- Carries both hip servos of a small walking robot and closes the body from below.
- Datum: middle of the four standoffs, top face; front is -y.
- Standoffs: M3, on the top face at (±35, ±34).
- Hip servos: shafts down at (±33, 0). Case 22.8 × 12.2 mm, long side fore and aft, its middle 5.3 mm behind the shaft. The ears rest on the top face, with M2 holes 27.8 mm apart.
- A battery box 42.5 mm wide hangs just above. Its two cells lie within x ±19 and y -39 to 33 and are changed from below.
- Two ankle leads come up from below, one each side near y = 30, between the box and x = ±30. Their plugs measure 2.5 × 7.6 mm.
- Load: up to 3.5 N and 0.12 N m of roll at one hip.
- Indoors; 5,000 a year.

This deck is mostly openings, so I start from them and see what is left. A hatch of 44 × 74 mm lets both cells drop out. Each servo gets a window of 23.1 × 12.6 mm, which leaves 4.7 mm of plate toward the hatch.

An outline of 89 × 83 mm then gives 5.2 mm outside the windows and 4.5 mm in front of and behind the hatch. These bars are narrow, but the standoffs tie the corners to the deck above. The corners have a 15 mm radius, which leaves 2.3 mm beside the rear standoff holes. The least material is the 1.25 mm between each servo window and its screw holes, which the servo's ears fix.

The ankle leads pass through slots of 4 × 10 mm at (±27, 30). A plug fits through, and the lead is then held clear of the battery box. The slots stand 3 mm from the hatch.

Everything is a through cut in 3 mm acrylic, so the laser makes it in one pass without tooling.

The part in CadQuery (millimetres):

```python
"""Lower deck. z = 0 is its underside; the brief's datum, on the top face, is at z = T."""

import cadquery as cq

T = 3  # cast acrylic sheet
M3_HOLE = 3.4
M2_HOLE = 2.2
SERVO_L, SERVO_W = 22.8, 12.2
SERVO_AXIS = 6.1  # from the lead's end of the case
SERVO_OFFSET = SERVO_L / 2 - SERVO_AXIS  # from the shaft to the middle of the case
SERVO_PITCH = 27.8
SERVO_WINDOW = (SERVO_L + 0.3, SERVO_W + 0.4)
HIP_X = 33
POST_X, POST_Y = 35, 34
LOWER_W, LOWER_L, LOWER_R, LOWER_FRONT = 89, 83, 15, -43.5
HATCH_W, HATCH_L, HATCH_R, HATCH_Y = 44, 74, 4, -2  # the cells are changed through it
LEAD_SLOT_AT, LEAD_SLOT, LEAD_SLOT_R = (27, 30), (4, 10), 1.5  # each passes a servo's plug and holds an ankle lead clear of the battery lid
SIDES = (1, -1)  # the robot's left and right


def rounded_rect(width, length, radius):
    return cq.Sketch().rect(width, length).vertices().fillet(radius)


POSTS = [(side * POST_X, y) for y in (-POST_Y, POST_Y) for side in SIDES]
LEAD_SLOTS = [(side * LEAD_SLOT_AT[0], LEAD_SLOT_AT[1]) for side in SIDES]
SERVOS = [(side * HIP_X, SERVO_OFFSET) for side in SIDES]
SERVO_EARS = [(x, y + end * SERVO_PITCH / 2) for x, y in SERVOS for end in (-1, 1)]

deck = (
    cq.Workplane("XY")
    .pushPoints([(0, LOWER_FRONT + LOWER_L / 2)])
    .placeSketch(rounded_rect(LOWER_W, LOWER_L, LOWER_R))
    .extrude(T)
    .pushPoints([(0, HATCH_Y)])
    .placeSketch(rounded_rect(HATCH_W, HATCH_L, HATCH_R))
    .cutBlind(T)
    # Window and ear holes for the micro servos, which lie along y
    .pushPoints(SERVOS)
    .rect(SERVO_WINDOW[1], SERVO_WINDOW[0])
    .cutBlind(T)
    .pushPoints(SERVO_EARS)
    .circle(M2_HOLE / 2)
    .cutBlind(T)
    .pushPoints(LEAD_SLOTS)
    .placeSketch(rounded_rect(*LEAD_SLOT, LEAD_SLOT_R))
    .cutBlind(T)
    .pushPoints(POSTS)
    .circle(M3_HOLE / 2)
    .cutBlind(T)
)

result = deck
```
